Beginners open this door after every flight, with a thumb and no tool. It closes the battery bay at the rear of a toy quadcopter. Datum: middle of the aircraft, y to the rear, z = 0 at the body's seam.

The opening runs from x = -24.8 to 27.5 and z = -38 to -16.5, in a flat just inside y = 53.6. Two lugs above and below it hold a vertical 2 mm pin at x = -22, y = 53.6. Inside the opening's other edge, at x = 27.5, the body has a catch face at about y = 50.2.

The power plug and its looped leads stand out of the opening to y = 66.2, between x = 6 and 24. On the rest of the door's inside, a foam pad presses on the battery. In a fall the 103 g pack can push with about 100 N.

It should swing about 120° to let the pack out. 50,000 a year.

The leads need 12.6 mm beyond y = 53.6, so the door is a 1.4 mm plate with a hood over its latch half. The hood is 66.8 mm deep inside, measured from the datum, and clears the leads by 0.6 mm.

That depth also gives a good spring. The latch is a tongue cut from the hood's side, 13 mm wide and 1.4 mm thick, rooted at the hood's back. Its barb reaches 1.1 mm past the opening's edge, 16.7 mm from the root. The thumb presses the hood's side, say 9 mm from the root, which strains the plastic by about 3 x 1.4 x 1.1/(9 x (50.1 - 9)) = 1.2%; its life is to be tested.

Two ribs run from the hinge into the hood and stiffen the plate against the pack's push; 100 N is still to be tested. The top edge laps the opening by 1 mm. A 4.8 mm knuckle with a 2.1 mm bore fits between the lugs. The door is moulded square to its plate, with side pins for the bore. The barb needs no slide: its catch face looks to the rear with nothing behind it, so the mould's outer half forms it.

The model, in build123d:

```python
"""Battery door."""

import functools
import math
from build123d import *

SIDES = (1, -1)
WALL = 1.4
DRAFT, FINE_DRAFT = 0.7, 0.55
DOOR_LOW = -38
DOOR_TOP = -16.5
DOOR_TO = 27.5
DOOR_PLAY = 0.2
DOOR_SEAT, DOOR_LAP, DOOR_SILL, DOOR_DRAFT = 53.6, 1, 0.7, 1.5
DOOR_Z = (DOOR_LOW + DOOR_TOP) / 2
HOOD_FROM, HOOD_BACK = 5.4, 66.8  # the door's hood over the plug and its leads, inside
HINGE = (-22, DOOR_SEAT)
HINGE_PIN = 2
KNUCKLE = 4.8
LATCH_WIDE, LATCH_THICK, LATCH_SLIT, LATCH_BARB, LATCH_CATCH, LATCH_TIP = 13, 1.4, 1.2, 1.1, 50.1, 47.3


def tan(degrees):
    return math.tan(math.radians(degrees))


def pin(x, y, d, z0, z1):
    return Solid.make_cylinder(d / 2, abs(z1 - z0), Plane((x, y, min(z0, z1))))


def rib(x0, x1, y0, y1, root, tip, draft=DRAFT):
    """A drafted block along z, with these sizes at its tip."""
    grown = 2 * abs(tip - root) * tan(draft)
    with BuildPart() as block:
        with BuildSketch(Plane(((x0 + x1) / 2, (y0 + y1) / 2, root), (1, 0, 0), (0, 0, tip - root))):
            Rectangle(abs(x1 - x0) + grown, abs(y1 - y0) + grown)
        extrude(amount=abs(tip - root), taper=draft)
    return block.solid()


def prism(points, plane, start, end):
    """An outline on a plane, drawn out along its normal from start to end."""
    with BuildPart() as part:
        with BuildSketch(plane.offset(start)):
            Polygon(*points, align=None)
        extrude(amount=end - start, dir=plane.z_dir)
    return part.solid()


def hood(x0, x1, z0, z1, start, end, corner):
    """A drafted block along y, with these sizes on the door's seat."""
    with BuildPart() as block:
        for y in (start, end):
            less = 2 * (y - DOOR_SEAT) * tan(DOOR_DRAFT)
            with BuildSketch(Plane.XZ.offset(-y)), Locations(((x0 + x1) / 2, (z0 + z1) / 2)):
                RectangleRounded(x1 - x0 - less, z1 - z0 - less, corner)
        loft()
    return block.solid()


def latch_face(y):
    """The x of the hood's outer side, of which the latch is a tongue."""
    return DOOR_TO - 0.45 - (y - DOOR_SEAT) * tan(DOOR_DRAFT)


def hood_room():
    return hood(HOOD_FROM, latch_face(DOOR_SEAT) - LATCH_THICK, DOOR_LOW + DOOR_SILL + LATCH_THICK, DOOR_TOP - DOOR_PLAY - LATCH_THICK, DOOR_SEAT - 1, HOOD_BACK, 0.8)


def latch_slits():
    """They free the tongue from the hood and the plate."""
    side, edge = latch_face(HOOD_BACK) - LATCH_THICK - 0.3, LATCH_WIDE / 2
    return [prism([(DOOR_SEAT - 1, DOOR_Z + s * edge), (HOOD_BACK, DOOR_Z + s * (edge + 0.15)), (HOOD_BACK, DOOR_Z + s * (edge + LATCH_SLIT - 0.1)), (DOOR_SEAT - 1, DOOR_Z + s * (edge + LATCH_SLIT + 0.1))],
                  Plane.YZ, side, DOOR_TO + 2) for s in SIDES]


def latch_tip():
    """The tongue's end inside the opening, with its barb."""
    barb, inner = DOOR_TO + LATCH_BARB, lambda y: (latch_face(y) - LATCH_THICK, y)
    outline = [inner(DOOR_SEAT), inner(LATCH_TIP), (latch_face(LATCH_TIP) - 0.2, LATCH_TIP), (barb, LATCH_CATCH - 0.5), (barb, LATCH_CATCH), (latch_face(LATCH_CATCH), LATCH_CATCH), (latch_face(DOOR_SEAT), DOOR_SEAT)]
    return prism(outline, Plane.XY, DOOR_Z - LATCH_WIDE / 2, DOOR_Z + LATCH_WIDE / 2)


def knuckle_window():
    """The knuckle is open inward between its two bores."""
    return rib(-HINGE_PIN / 2 - 0.15, HINGE_PIN / 2 + 0.15, -5.5, 5.5, -KNUCKLE, HINGE_PIN / 2 + 0.15, DOOR_DRAFT).rotate(Axis.X, -90).translate((*HINGE, DOOR_Z))


def hinge_bore(reach):
    return pin(*HINGE, HINGE_PIN + 0.1, DOOR_Z - reach, DOOR_Z + reach)


@functools.cache
def make_battery_door():
    """A side-hinged plate that laps the lintel, with two deep ribs and a hood over the plug. A thumb presses the hood's side to free it"""
    low, high, face, back = DOOR_LOW + DOOR_SILL, DOOR_TOP - DOOR_PLAY, DOOR_SEAT + WALL, HOOD_BACK + WALL
    x, end, lap = HINGE[0], latch_face(DOOR_SEAT) - 2, HINGE[0] + KNUCKLE / 2 + 1
    with BuildPart() as door:
        add(prism([(x, low), (end, low), (end, DOOR_TOP + DOOR_LAP), (lap, DOOR_TOP + DOOR_LAP), (lap, high), (x, high)], Plane.XZ, -face, -DOOR_SEAT))
        add(hood(HOOD_FROM - LATCH_THICK, latch_face(DOOR_SEAT), low, high, DOOR_SEAT, back, 2))
        for z in (low + 3, high - 3):
            blade = rib(x, HOOD_FROM, z - 0.5, z + 0.5, -face, -back, FINE_DRAFT).rotate(Axis.X, 90)
            add(blade & prism([(x, DOOR_SEAT), (HOOD_FROM, DOOR_SEAT), (HOOD_FROM, back - 2), (x, face)], Plane.XY, DOOR_LOW, DOOR_TOP))
        add(pin(*HINGE, KNUCKLE, DOOR_LOW + 0.1, high))
        add([hood_room(), *latch_slits(), knuckle_window(), hinge_bore(15)], mode=Mode.SUBTRACT)
        add(latch_tip())
    return door.part


result = make_battery_door()
```
